- Carries two inductive sensors under the rear of a rail cart. They read steel strips on the track and slow the cart at the ends of its line.
- Datum: midway between the sensors, level with their sensing faces. The strips lie 9 mm below.
- Sensors: M18 x 1, 60 mm long, upright, 50 mm left and right of the datum. They are of the non-flush kind and need the space round their noses free of metal.
- A plastic skid surrounds each nose, from 3 mm below the datum to 27 mm above. Two M6 bolts hold it from above, 26 mm ahead of and behind the sensor.
- The frame's rear tube, 40 mm square, has its front face 40 mm behind the sensors and its underside 116 mm up.
- A 30 mm axle turns 70 mm ahead of the sensors, 42 mm up.
- A stone may hit a skid with 300 N along the track.
- 300 a year.

The sensors hang well below the only tube nearby, so the bracket is a stirrup: a U of 3 mm S235, laser cut and folded, whose legs are welded to the tube's front face.

Its floor is 160 x 80 mm and rests on the skids, 27 mm above the sensing faces. That keeps steel away from the non-flush noses. Each sensor screws into an M18 x 1 thread in the floor, so its height can be set before it is locked. Four 6.6 mm holes take the skid bolts.

The legs are 120 mm high and overlap the tube by 31 mm. They taper from the full 80 mm near the floor to 20 mm at the top, because only the rear edge meets the tube.

A 300 N knock acts 119 mm below the tube, which makes 35,700 N mm. The struck skid sits 50 mm off the middle and the legs 78.5 mm, so the nearer leg takes 128.5 / 157 = 82% of it. At the tube's underside that leg is 39 mm wide: 29,300 / 760 = 39 MPa, far below the 235 MPa at which S235 yields.

The part in CadQuery (millimetres):

```python
"""Sensor bracket. A stirrup whose legs are welded to the rear end member. The limit sensors are screwed into its floor, with a skid under each.
The origin is midway between the sensors on the floor's underside, 27 mm above the brief's datum; +Y points to the cart's rear."""

import cadquery as cq

LANES_X = (-100, 0)  # of strip and sensor, for the front and for the rear end of the line
DRIVE_Y, WHEELBASE = 15, 1485  # the front axle's place along the cart, and the distance from it to the rear axle, which turns ahead of the sensors
IDLE_Y = DRIVE_Y + WHEELBASE
LENGTH = 1800
STEP = 150
TUBE = 40
HOLE = {3: 3.4, 4: 4.5, 5: 5.5, 6: 6.6, 8: 9, 10: 11, 12: 13.5}  # clearance holes ISO 273
REAR_Y = LENGTH - STEP
SENSOR_D = 18
SENSOR_BEHIND = 70
SKID_BOLTS = 52
SENSOR_BRACKET_W, SENSOR_BRACKET_H, SENSOR_BRACKET_T, SENSOR_BRACKET_TIP = 160, 120, 3, 20
SENSOR_Y = IDLE_Y + SENSOR_BEHIND
SENSOR_BRACKET_X = sum(LANES_X) / 2
SENSOR_BRACKET_L = 2 * (REAR_Y - TUBE - SENSOR_Y)
SIDES = (-1, 1)

SKID_HOLES = [(x, s * SKID_BOLTS / 2) for x in LANES_X for s in SIDES]

half, rear, t = SENSOR_BRACKET_W / 2, SENSOR_BRACKET_L / 2, SENSOR_BRACKET_T

inside = (
    cq.Workplane("XY", origin=(0, 0, t))
    .box(SENSOR_BRACKET_W - 2 * t, SENSOR_BRACKET_L, SENSOR_BRACKET_H, centered=(True, True, False))
    .edges("|Y and <Z")
    .fillet(t)
)
slope = (
    cq.Workplane("YZ")
    .polyline([(-rear, SENSOR_BRACKET_TIP), (rear - SENSOR_BRACKET_TIP, SENSOR_BRACKET_H), (-rear, SENSOR_BRACKET_H)])
    .close()
    .extrude(half, both=True)
)
bracket = (
    cq.Workplane("XY")
    .box(SENSOR_BRACKET_W, SENSOR_BRACKET_L, SENSOR_BRACKET_H, centered=(True, True, False))
    .edges("|Y and <Z")
    .fillet(2 * t)
    .cut(inside)
    .cut(slope)
    .faces("<Z")
    .workplane(origin=(0, 0, 0))
    .pushPoints([(x - SENSOR_BRACKET_X, 0) for x in LANES_X])
    .hole(SENSOR_D)  # tapped M18 x 1
    .faces("<Z")
    .workplane(origin=(0, 0, 0))
    .pushPoints([(x - SENSOR_BRACKET_X, y) for x, y in SKID_HOLES])
    .hole(HOLE[6])
)

result = bracket
```
